This is the cover over an equipment bay at each end of a spraying drone; 600 a year. It keeps hose water, spray and sun off the electronics, and must come off for service.

Datum: aircraft centre, y negative towards this end, z from the ground, in mm.
- Deck top: z = 582.5, with M4 threads at (±164, -278).
- Two lower lugs with M4 threads at (±110, -472, 543). Their faces turn 24° outward from straight ahead and lean back 1.5°.
- Side beams' outer faces: x = ±173. The tank's front is at y = -280; its corners are cut off by 36 mm, from x = ±145 back to y = -244.
- An arm neck, 52 mm in diameter, leaves straight ahead at z = 555.
- A 50 mm square stub leaves each side near y = -400, swept 7° forward, with screw heads just above the deck. At the tail the stubs end near x = ±161 and the arms' hinges follow; one hinge has a pivot screw at (223, -378), top at z = 586.2.
- Tallest item inside: a satellite receiver, 50 mm in diameter at (56, -384), top at z = 631. It must see the sky through the cover.

The receiver rules out metal, and the sun rules out many plastics. ASA stands weather and lets the signal through. At 600 a year a mould is justified, so the cover is one injection moulding with a 2.5 mm wall, 1.5° of draft and rounded creases. The nose has a panel sunk 1.5 mm under the brow; the wall is 2 mm there and 3.5 mm just above it.

The crown reaches z = 654 at the back and falls forward over the receiver. Its middle is sunk up to 5 mm between two ridges, and the sunk floor slopes 4° so that water runs off over the nose.

The back wall stands on the deck at y = -286, 6 mm from the tank. An arch with about 3 mm at each side clears the arm neck. The side wings start at z = 587, above the stubs and their screws, and 0.8 mm above the pivot screw at the tail.

Two ears lie on the deck for the rear screws. The front screws pass through the skirt, and their holes are drilled in a jig after moulding, which saves two slides in the tool. The sunk panel is an undercut and still needs one, drawn straight ahead.

The part in build123d (millimetres):

```python
"""Canopy."""

import functools
import math
from build123d import *

ARM_Z = 555
CLEAR = {3: 3.4, 4: 4.5, 5: 5.5, 6: 6.6}  # clearance holes
BEAM_W = 30
BEAM_H = 50
FRAME_TOP = ARM_Z + BEAM_H / 2
BEAM_X = 158
BEAM_OUT = BEAM_X + BEAM_W / 2
DECK_T = 2.5
DECK_TOP = FRAME_TOP + DECK_T
TAB_AT = 32
TAB_SCREW_Z = 543
CANOPY_WALL, CANOPY_R, DRAFT = 2.5, 6, 1.5
CANOPY_BACK, CANOPY_NOSE, CANOPY_LOW, WING_LOW = -285, -488, 532, 587
CANOPY_PLAN = [(82, CANOPY_NOSE), (170, -448), (231, -388), (229, -370), (182, -318), (182, CANOPY_BACK)]
CROWN_BACK, CROWN_FRONT, BROW, BROW_CORNER, WING_TIP = (100, CANOPY_BACK, 654), (92, -385, 644), (74, CANOPY_NOSE, 611), (160, -452, 598), (231, -380, 594)
PANEL_W, PANEL_TOP, PANEL_DEPTH, PANEL_PAD, PANEL_NOTCH, ARCH_R = 140, 598, 1.5, 1, 5, 28
TROUGH_HALF, TROUGH_DEPTH, TROUGH_FALL, TROUGH_FLANK = 66, 5, 4, 15  # the crown is sunk between two ridges: half its floor and its depth at the back, the slopes of floor and flanks
EAR_W, EAR_SCREW = 14, (164, -278)  # beside the tank's corners
BASE = (Align.CENTER, Align.CENTER, Align.MIN)
MINUS = Mode.SUBTRACT


def sin(degrees):
    return math.sin(math.radians(degrees))


def cos(degrees):
    return math.cos(math.radians(degrees))


def tan(degrees):
    return math.tan(math.radians(degrees))


def both(half):
    """An outline from its +x half."""
    return [*half, *[(-p[0], *p[1:]) for p in reversed(half)]]


def shape(points, plane=Plane.XY):
    """A flat face through points (u, v) or (u, v, corner radius)."""
    area = sum(a[0] * b[1] - b[0] * a[1] for a, b in zip(points, [*points[1:], points[0]]))
    with BuildSketch(plane) as sketch:
        Polygon(*[p[:2] for p in (points if area > 0 else points[::-1])], align=None)
        for u, v, r in (p for p in points if len(p) > 2):
            fillet(sketch.vertices().sort_by_distance((u, v, 0))[0], r)
    return sketch.sketch


def rod(start, end, d, mode=Mode.ADD):
    """A cylinder from one point to another."""
    way = Vector(end) - Vector(start)
    with Locations(Plane(start, z_dir=way)):
        Cylinder(d / 2, way.length, align=BASE, mode=mode)


def bores(places, d, low=-200, high=200):
    """Holes along Z."""
    for x, y in places:
        rod((x, y, low), (x, y, high), d, MINUS)


def spot(place, *point):
    """Where a point of a placed piece lies."""
    return tuple((place * Pos(*point)).position)


def cheek(side):
    """The canopy's skirt at one of its screws: Z points out of the skirt, Y up."""
    a, b = (Vector(side * x, y, CANOPY_LOW) for x, y in CANOPY_PLAN[:2])
    along = (b - a).normalized()
    skirt = Plane(a + along * TAB_AT, x_dir=along * side, z_dir=(along.Y * side, -along.X * side, 0))
    return Location(skirt) * Rot(-DRAFT, 0, 0) * Pos(0, TAB_SCREW_Z - CANOPY_LOW, 0)


def cut_facet(a, b, c, inset, way=1):
    """Takes off what lies above the plane through three points (below it, if way is -1)."""
    normal = (Vector(b) - Vector(a)).cross(Vector(c) - Vector(a))
    split(bisect_by=Plane(a, z_dir=normal * math.copysign(1, normal.Z) * way).offset(-inset), keep=Keep.BOTTOM)


def drafted(points, z, height, inset, taper, mode=Mode.ADD):
    """A tapered block over an outline that is first moved in by the inset."""
    with BuildPart(mode=Mode.PRIVATE) as block:
        with BuildSketch(Plane.XY.offset(z)):
            add(shape(points))
            if inset:
                offset(amount=-inset, kind=Kind.INTERSECTION)
        extrude(amount=height)
        draft([f for f in block.faces() if abs(f.normal_at().Z) < 0.01], Plane.XY.offset(z), taper)
    add(block.part, mode=mode)


def canopy_trough(inset):
    """The sunk middle of the crown; it widens forward and runs out at the brow."""
    floor = Location((0, CANOPY_BACK, CROWN_BACK[2] - TROUGH_DEPTH), (TROUGH_FALL, 0, 0)) * Pos(0, 0, -inset)
    with BuildPart() as part:
        drafted(both([(TROUGH_HALF + 12, -130), (TROUGH_HALF, 10)]), 0, 12, 0, TROUGH_FLANK - 90)
    return floor * part.part


@functools.cache
def canopy_body(inset=0, low=CANOPY_LOW):
    """The faceted hood with rounded creases; with an inset, the room inside it."""
    across = lambda p: (-p[0], *p[1:])
    trough = canopy_trough(inset)
    with BuildPart() as part:
        drafted(both(CANOPY_PLAN), CANOPY_LOW - 20, 160, CANOPY_R - 20 * tan(DRAFT), DRAFT)
        cut_facet(CROWN_BACK, across(CROWN_BACK), CROWN_FRONT, CANOPY_R)
        cut_facet(CROWN_FRONT, across(CROWN_FRONT), BROW, CANOPY_R)
        for facet in ((CROWN_BACK, CROWN_FRONT, WING_TIP), (CROWN_FRONT, BROW_CORNER, WING_TIP), (CROWN_FRONT, BROW, BROW_CORNER)):
            cut_facet(*facet, CANOPY_R)
            cut_facet(*map(across, facet), CANOPY_R)
        offset(amount=CANOPY_R - inset, kind=Kind.ARC)
        split(bisect_by=Plane.XY.offset(low))
        add(trough, mode=MINUS)
        if inset:  # the wall steps in behind the sunk panel
            extrude(shape(both([(PANEL_W / 2 + 2, -5), (PANEL_W / 2 + 4, 100)]), nose_face(inset + PANEL_PAD)), 10, dir=(0, -1, 0), mode=MINUS)
    return part.part


def nose_face(depth):
    return Plane((0, CANOPY_NOSE + depth, CANOPY_LOW), x_dir=(1, 0, 0), z_dir=(0, -cos(DRAFT), sin(DRAFT)))


def canopy_panel(depth=10):
    """The sunk panel under the brow."""
    with BuildPart() as part:
        extrude(shape(both([(PANEL_W / 2 - 6, -5), (PANEL_W / 2, PANEL_TOP - CANOPY_LOW, 4)]), nose_face(PANEL_DEPTH)), depth, dir=(0, -1, 0))
    return part.part


def canopy_openings():
    """Arch for the nose arm, notch under the panel, gap for the frame, and the wings' openings for the side arms."""
    with BuildPart() as part:
        extrude(shape(both([(ARCH_R + 2, CANOPY_LOW - 1), (ARCH_R, ARM_Z + ARCH_R + 1, ARCH_R - 8)]), Plane.XZ.offset(-CANOPY_NOSE - 12)), 20)
        extrude(shape(both([(PANEL_W / 2 - 7, CANOPY_LOW - 1), (PANEL_W / 2 - 13, CANOPY_LOW + PANEL_NOTCH)]), Plane.XZ.offset(-CANOPY_NOSE - 12)), 20)
        extrude(shape(both([(BEAM_OUT + 2, CANOPY_LOW - 1), (BEAM_OUT + 0.5, DECK_TOP)]), Plane.XZ.offset(-CANOPY_BACK - 2)), 12)
        for side in (1, -1):
            drafted([(side * x, y) for x, y in ((160, -460), (260, -460), (260, -346), (204, -346), (160, -420))], CANOPY_LOW - 1, WING_LOW - CANOPY_LOW + 1, 0, 3)
    return part.part


@functools.cache
def canopy_blank():
    with BuildPart() as part:
        add(canopy_body())
        for room in (canopy_body(CANOPY_WALL, CANOPY_LOW - 1), canopy_panel(), canopy_openings()):
            add(room, mode=MINUS)
        # Two ears that lie on the deck
        for x, y in both([EAR_SCREW]):
            ear = both([(EAR_W / 2, CANOPY_BACK - 3), (EAR_W / 2, y + EAR_W / 2 - 1, 5)])
            extrude(shape(ear, Plane((x, 0, DECK_TOP))), CANOPY_WALL)
        bores(both([EAR_SCREW]), CLEAR[4], DECK_TOP - 1, DECK_TOP + 5)
    return part.part


with BuildPart() as part:
    add(canopy_blank())
    for side in (1, -1):
        rod(spot(cheek(side), 0, 0, 1), spot(cheek(side), 0, 0, -5), CLEAR[4], MINUS)

result = part.part
```
